A drone's control surfaces swing on a 2 mm steel wire along each wing's rear. Small brackets hold the wire. The datum is the wire's axis.

- Number: eight an aircraft, 800 a year, all alike.
- Each is carried by an upright plywood beam whose faces are 10 and 13 mm ahead of the axis. The beam may be slotted. At three of every four brackets there is also structure ahead of it to bond to.
- The wing's inside is 18 mm high at the beam, about centred on the axis.
- The control surface leaves 6 mm free behind the axis.
- Worst load: 300 N fore and aft on one bracket, from the control rod.
- The wire stands still in the bracket, slides in by hand and must not rattle.

At 800 a year and with all the load in one plane, a flat plate is enough: 3 mm 6061-T6, laser-cut, with the hole reamed afterwards to 2.03 mm. That lets the wire slide with almost no play.

The rear end is a 4 mm radius round the hole, inside the 6 mm available. It leaves 3 mm of metal round the wire. At 300 N the wire presses with 300 / (2 x 3) = 50 MPa, which aluminium holds easily.

The 8 mm high shank goes through the beam from the front. Just ahead of the beam the plate steps up to 14 mm, and these shoulders stop it. A rearward pull therefore bears on the plywood and does not rest on glue alone. The 14 mm still fits the 18 mm between the skins.

The plate runs on to 32 mm ahead of the axis, for bond area at the brackets that have structure there.

CAD program (OpenSCAD, mm):

```openscad
// Hinge lug. Goes through the beam from the front, up to its shoulders.

$fn = 96;

GLUE = 0.1;
HINGE_WIRE = 2;
RIB_T = 3;
BEAM_X = [10, 10 + RIB_T];
LUG_T = 3;
LUG_L = 32;
LUG_R = 4;
LUG_H = 7;
REAM = 0.03;  // play of a pin in its reamed hole

module lug() {
    linear_extrude(LUG_T)
        difference() {
            union() {
                circle(LUG_R);
                translate([0, -LUG_R])
                    square([LUG_L, 2 * LUG_R]);
                translate([BEAM_X[1] + GLUE, -LUG_H])
                    square([LUG_L - BEAM_X[1] - GLUE, 2 * LUG_H]);
            }
            circle((HINGE_WIRE + REAM) / 2);
        }
}

lug();
```
